We need the terminal bar for the outer poles of a contactor, four in each, 20,000 a year. It carries 330 A from a cable lug to a vacuum interrupter.

Take the lug hole as datum. The cable end must be flat, 25 x 6 mm, with an 11 mm hole 12.5 mm from the tip. A control wire needs an M4 thread 15 mm further in. Two M6 bolts hold the bar at 32 and 52 mm from the datum, but they lie on the pole's line, 6 mm to one side of the lug's line, towards the contactor's middle.

Between 19 and 22.5 mm the bar passes through a housing slot that reaches 12.7 mm to the inner side of the lug's line and only 6.2 mm to the outer side. The same bar should serve all four corners. The lug is tightened to 20 N·m.

The current and the bolted joints ask for copper ETP with a thin silver plating. A flat outline in 6 mm plate is quick to stamp, and with no bends the bar can be turned over to serve all four corners.

The 6 mm step between lug and pole is made inside the outline, by drilling both M6 holes off centre. The outer edge is cut back to 6 mm from the lug's line, which leaves 0.2 mm of play in the slot. The tail is then 18.5 x 6 = 111 mm², or 3.0 A/mm² at 330 A. Beside a 6.4 mm bolt hole it rises to 4.5 A/mm² over a few millimetres, which the full sections on either side help to cool.

Only 3.3 mm of copper remains between each M6 hole and the inner edge. That is too narrow to punch in 6 mm plate, so these holes are drilled in a jig; the lug hole is pierced.

The model, in build123d:

```python
"""Outer bar. The origin is on the lug's line, 84 mm inward of the lug hole; the cable end points to +Y and the contactor's middle is towards -X."""

from build123d import *

CUT = Mode.SUBTRACT
CASE_Z = 65
BAR_W, BAR_T, BAR_PITCH, BAR_END, BAR_TAIL, BAR_HOLE, BAR_EDGE = 25, 6, 48, 96.5, 22, 11, 12.5
BAR_TAP_Z, BAR_NOTCH_Z, BAR_NECK = 69, 72.3, 6
BOLT_FAR, BOLT_NEAR, M6_HOLE = 52, 32, 6.4
POLE_PITCH = 42


def bar_outline(outer):
    w = BAR_W / 2
    edge = [(BAR_NECK, BAR_TAIL), (BAR_NECK, CASE_Z), (w - 2, BAR_NOTCH_Z), (w, BAR_NOTCH_Z)] if outer else [(w, BAR_TAIL)]
    return [(-w, BAR_TAIL), *edge, (w, BAR_END), (-w, BAR_END)]


def bar_bolts(outer):
    return [(POLE_PITCH - BAR_PITCH if outer else 0, z) for z in (BOLT_NEAR, BOLT_FAR)]


outer = True

with BuildPart() as bar:
    with BuildSketch():
        Polygon(*bar_outline(outer), align=None)
        with Locations((0, BAR_END - BAR_EDGE)):
            Circle(BAR_HOLE / 2, mode=CUT)
        with Locations((0, BAR_TAP_Z)):
            Circle(2, mode=CUT)  # M4 control tap
        with Locations(*bar_bolts(outer)):
            Circle(M6_HOLE / 2, mode=CUT)
    extrude(amount=BAR_T / 2, both=True)

result = bar.part
```
